Design the turning ring of a hollow rotary table: it carries the fixture, the gear and the outer race. From the output face at z = 0, the fixture needs a 92 H7 register 3 mm deep, six M5 on a 104 mm circle and two 5 H7 dowels midway between screws. Forty-four crossed rollers, 5 x 4.8 mm, run on an 86 mm circle at z = 12.5 round a one-piece inner ring with an 85 mm land. They can go in only once both rings are together. A 92 mm seal 4 mm wide sits at z = 3.5 to 7.5; another seal's lip runs on the 114 mm outside at z = 17.6. A gear of 92 mm bore rests at z = 21, with six M3 and two 4 mm pins on a 101 mm circle. A home flag takes two M3 at z = 7.5, 22 degrees apart. Loads are 2,450 N, 50 N m of tilt and 38 N m of peak torque. Yearly need: 800.

The race is cut straight into the ring, which saves a separate bearing ring and its fits. That calls for 100Cr6: turned from a rolled ring, hardened at race and seal track, then ground.

The rollers measure 6.9 mm across their diagonal, so an 8 mm radial hole lets them in. A plug closes it, held by a taper pin in a hole parallel to the axis. That hole opens under the gear, which shuts the pin in. The plug is pinned in place before the race is ground, so no step is left.

One 92 mm register, 7.5 mm deep, serves fixture and inner seal. A 91.98 mm spigot, 3.5 mm high, centres the gear. The outer seal comes on over a 30 degree lead-in at the gear's end, so its lip never crosses the loading hole. The threaded holes are blind and keep the grease in.

The part in CadQuery (millimetres):

```python
"""Output ring."""

from math import cos, radians, sin, sqrt, tan
import cadquery as cq

EDGE = 0.3  # broken edges
LEAD_IN = 0.5  # mouths of seats, ends of spigots
FIT = 0.02  # off the shaft of a register
DRILL_POINT = 140
PITCH = {2.5: 0.45, 3: 0.5, 4: 0.7, 5: 0.8, 8: 1.25}
TAP_DRILL = {2.5: 2.05, 3: 2.5, 4: 3.3, 5: 4.2, 8: 6.8}
RACE_D, RACE_Z = 86, 12.5  # pitch circle, and its height over the output face
ROLLER_D = 5
RACE_DEPTH = ROLLER_D / sqrt(2)  # pitch circle to the point of each 90 degree vee
RACE_GAP = 1  # between the rings' lands
RELIEF_W, RELIEF_DEPTH = 1, 0.3  # run-out for the grinding wheel at the point of the vee
LIP_SLOPE = tan(radians(30))  # of the lead-ins that a lip rides up
RING_D, RING_H = 114, 21
RING_LEAD = 2  # the outer seal comes on from the gear's end, so that its lip passes no hole
RING_TOP_D = RING_D - 2 * RING_LEAD * LIP_SLOPE
REGISTER_D, REGISTER_DEPTH = 92, 7.5  # the fixture uses the first 3 mm; the bearing's inner ring and the inner seal start 0.5 deeper
RING_BORE = RACE_D + RACE_GAP
LOAD_CIRCLE, LOAD_HOLES, LOAD_M, LOAD_DEPTH = 104, 6, 5, 8
LOAD_START = 180 / LOAD_HOLES  # the dowel holes lie between two load holes
DOWEL_D, LOAD_DOWEL_DEPTH = 5, 6
GEAR_BORE, GEAR_SPIGOT_H = 92, 3.5
GEAR_CIRCLE, GEAR_SCREWS, GEAR_M, GEAR_START, GEAR_THREAD = 101, 6, 3, 15, 4.3
PIN_D = 4
GEAR_PIN_ANGLE = 45
GEAR_PIN_DEPTH = 5
PIN_TIGHT = PIN_D - 0.01  # for m6 pins, ground through gear and ring as they are screwed together
FLAG_M, FLAG_SCREW_ANGLE, FLAG_SCREW_Z, FLAG_THREAD = 3, 11, 7.5, 5
PLUG_D = 8
PLUG_ANGLE = 120
PLUG_PIN_Z = 2.5
PIN_TAPER = 1 / 50


def polar(radius, angle):
    return radius * cos(radians(angle)), radius * sin(radians(angle))


def on_circle(diameter, count, start=0):
    return [polar(diameter / 2, start + k * 360 / count) for k in range(count)]


def upward(points, z):
    """Places for holes in a face that looks up."""
    return [cq.Location((x, y, z)) for x, y in points]


def downward(points, z):
    """Places for holes in a face that looks down."""
    return [cq.Location((x, y, z), (1, 0, 0), 180) for x, y in points]


def radial(angle, radius, z):
    """A place on a round wall, looking outward."""
    return cq.Location((0, 0, 0), (0, 0, 1), angle) * cq.Location((radius, 0, z), (0, 1, 0), 90)


def drilled_depth(size, thread):
    """The tap drill goes two and a half pitches deeper than the thread."""
    return round(thread + 2.5 * PITCH[size], 1)


def turned(points):
    """A solid of revolution about Z through (radius, z) points."""
    return cq.Workplane("XZ").polyline(points).close().revolve(360, (0, 0, 0), (0, 1, 0))


def mouth_points(diameter, mouth):
    """The countersink, run on past the face by its own depth."""
    return [(0, mouth), (diameter / 2 + 2 * mouth, mouth), (diameter / 2, -mouth)]


def point_depth(diameter):
    """The height of the drill's point."""
    return diameter / 2 / tan(radians(DRILL_POINT / 2))


def hole(diameter, depth, mouth=EDGE):
    return turned(mouth_points(diameter, mouth) + [(diameter / 2, -depth), (0, -depth)])


def blind_hole(diameter, depth, mouth=EDGE):
    """It ends in the drill's point."""
    return turned(mouth_points(diameter, mouth) + [(diameter / 2, -depth), (0, -depth - point_depth(diameter))])


def tapped_hole(size, thread, mouth=EDGE):
    drill, depth = TAP_DRILL[size], drilled_depth(size, thread)
    return turned(mouth_points(size, mouth) + [(size / 2, -thread), (drill / 2, -thread),
                                               (drill / 2, -depth), (0, -depth - point_depth(drill))])


def cut_at(part, tool, places):
    for place in places:
        part = part.cut(cq.Workplane(obj=tool.val().moved(place)))
    return part


def rims(part, z, *diameters):
    """The round edges of these diameters at height z."""
    return [e for e in part.edges("%CIRCLE").vals()
            if abs(e.Center().z - z) < 1e-3 and any(abs(2 * e.radius() - d) < 1e-3 for d in diameters)]


def race(side, z):
    """The vee at height z with its relief, from the pitch circle outward (side 1) or inward (side -1)."""
    half = [(0, RACE_DEPTH), (RACE_DEPTH - RELIEF_W / 2, RELIEF_W / 2), (RACE_DEPTH + RELIEF_DEPTH, RELIEF_W / 2)]
    return [(RACE_D / 2 + side * r, z - side * h) for r, h in half] + [(RACE_D / 2 + side * r, z + side * h) for r, h in reversed(half)]


def taper_bore(z):
    """The diameter of the hole for the plug's pin, at height z over the output face."""
    return PIN_TIGHT + (z - PLUG_PIN_Z) * PIN_TAPER


LOAD_TAPS = on_circle(LOAD_CIRCLE, LOAD_HOLES, LOAD_START)
LOAD_DOWELS = on_circle(LOAD_CIRCLE, 2)
GEAR_HOLES = on_circle(GEAR_CIRCLE, GEAR_SCREWS, GEAR_START)
GEAR_PINS = on_circle(GEAR_CIRCLE, 2, GEAR_PIN_ANGLE)
PLUG_PIN = polar(LOAD_CIRCLE / 2, PLUG_ANGLE)
FLAG_TAPS = [radial(side * FLAG_SCREW_ANGLE, RING_D / 2, FLAG_SCREW_Z) for side in (1, -1)]

top, spigot = RING_H + GEAR_SPIGOT_H, GEAR_BORE - FIT
ring = turned([(REGISTER_D / 2, 0), (RING_D / 2, 0), (RING_D / 2, RING_H - RING_LEAD), (RING_TOP_D / 2, RING_H), (spigot / 2, RING_H),
               (spigot / 2, top), (RING_BORE / 2, top), (RING_BORE / 2, REGISTER_DEPTH), (REGISTER_D / 2, REGISTER_DEPTH)])
ring = ring.newObject(rims(ring, 0, RING_D, REGISTER_D) + rims(ring, top, spigot)).chamfer(LEAD_IN)
ring = ring.newObject(rims(ring, top, RING_BORE)).chamfer(EDGE)
ring = ring.newObject(rims(ring, REGISTER_DEPTH, REGISTER_D) + rims(ring, RING_H, spigot)).fillet(LEAD_IN)
ring = ring.cut(turned(race(1, RACE_Z)))

# output face: register 92 H7, six M5 and two 5 H7 on a 104 circle
ring = cut_at(ring, tapped_hole(LOAD_M, LOAD_DEPTH), downward(LOAD_TAPS, 0))
ring = cut_at(ring, blind_hole(DOWEL_D, LOAD_DOWEL_DEPTH), downward(LOAD_DOWELS, 0))

# loading hole, and the hole for its plug's pin
ring = cut_at(ring, hole(PLUG_D, (RING_D - RACE_D) / 2), [radial(PLUG_ANGLE, RING_D / 2, RACE_Z)])
plug_pin = cq.Solid.makeCone(taper_bore(0) / 2, taper_bore(RING_H) / 2, RING_H, cq.Vector(*PLUG_PIN, 0))
ring = ring.cut(cq.Workplane(obj=plug_pin))
ring = ring.newObject(rims(ring, 0, taper_bore(0))).chamfer(EDGE)

# gear screws and pins
ring = cut_at(ring, tapped_hole(GEAR_M, GEAR_THREAD), upward(GEAR_HOLES, RING_H))
ring = cut_at(ring, blind_hole(PIN_TIGHT, GEAR_PIN_DEPTH + 1), upward(GEAR_PINS, RING_H))

ring = cut_at(ring, tapped_hole(FLAG_M, FLAG_THREAD), FLAG_TAPS)

result = ring
```
